Design the iron core of a ten-pole servo motor's rotor, 20,000 a year. It presses onto a steel shaft seat of 14.018 to 14.026 mm diameter and turns inside a stator of 30.8 mm bore and 63 mm length. Thirty block magnets, each 20.8 x 6 x 3 mm and magnetised through the 3 mm, have to be held in it, three end to end for each pole. A disc closes each end. The core passes 5.6 Nm from the magnets' field to the shaft, at a working speed of 3,000 rpm.

The field changes in the iron, so the core is a stack of stamped and interlocked 0.35 mm sheets, 63 mm long. The bore is honed to 14 H6 for the press fit.

The magnets stand like spokes with like poles facing. Each pole then collects flux from two 6 mm faces for 9.4 mm of surface. The 30 mm outside leaves an air gap of 0.4 mm.

Iron at the magnets' feet would short their flux, so each pocket widens there into an air barrier 0.8 mm high, and each pole hangs on a 1 mm hub ring by one 0.6 mm rib. At 5.6 Nm a pole takes 37 N at the surface, 6.7 mm from the rib's foot: 37 × 6.7 / (63 × 0.6² / 6) = 66 MPa, even without help from the glued magnets. Lips about 0.6 mm thick narrow each pocket's mouth to 2 mm and keep the 3 mm magnets from flying out.

CAD program (CadQuery, mm):

```python
"""Rotor core."""

from math import cos, radians, tan
import cadquery as cq

STACK_L = 63
POLES = 10
ROTOR_D = 30
ROTOR_BORE = 14
MAGNET, MAGNET_R, GLUE = (6, 3, 20.8), 11.3, 0.05  # set like spokes, like poles facing
RING_R, BARRIER, RIB_W, POCKET_MOUTH = 8, 0.8, 0.6, 2  # each pole hangs on the hub ring by one rib


def symmetric(*side):
    """An outline mirrored about X, from the corners above it, left to right."""
    return [(x, -y) for x, y in side] + list(side[::-1])


lean, lip, flank = radians(180 / POLES), MAGNET_R + MAGNET[0] / 2 + GLUE, MAGNET[1] / 2 + GLUE
barrier = [(x, x * tan(lean) - RIB_W / 2 / cos(lean)) for x in (RING_R, RING_R + BARRIER)]
pocket = (
    cq.Workplane("XY")
    .polyline(symmetric(*barrier, (RING_R + BARRIER, flank), (lip, flank), (lip, POCKET_MOUTH / 2), (ROTOR_D, POCKET_MOUTH / 2)))
    .close()
    .extrude(STACK_L)
)

result = cq.Workplane("XY").circle(ROTOR_D / 2).circle(ROTOR_BORE / 2).extrude(STACK_L)
for i in range(POLES):
    result = result.cut(pocket.rotate((0, 0, 0), (0, 0, 1), i * 360 / POLES))
```
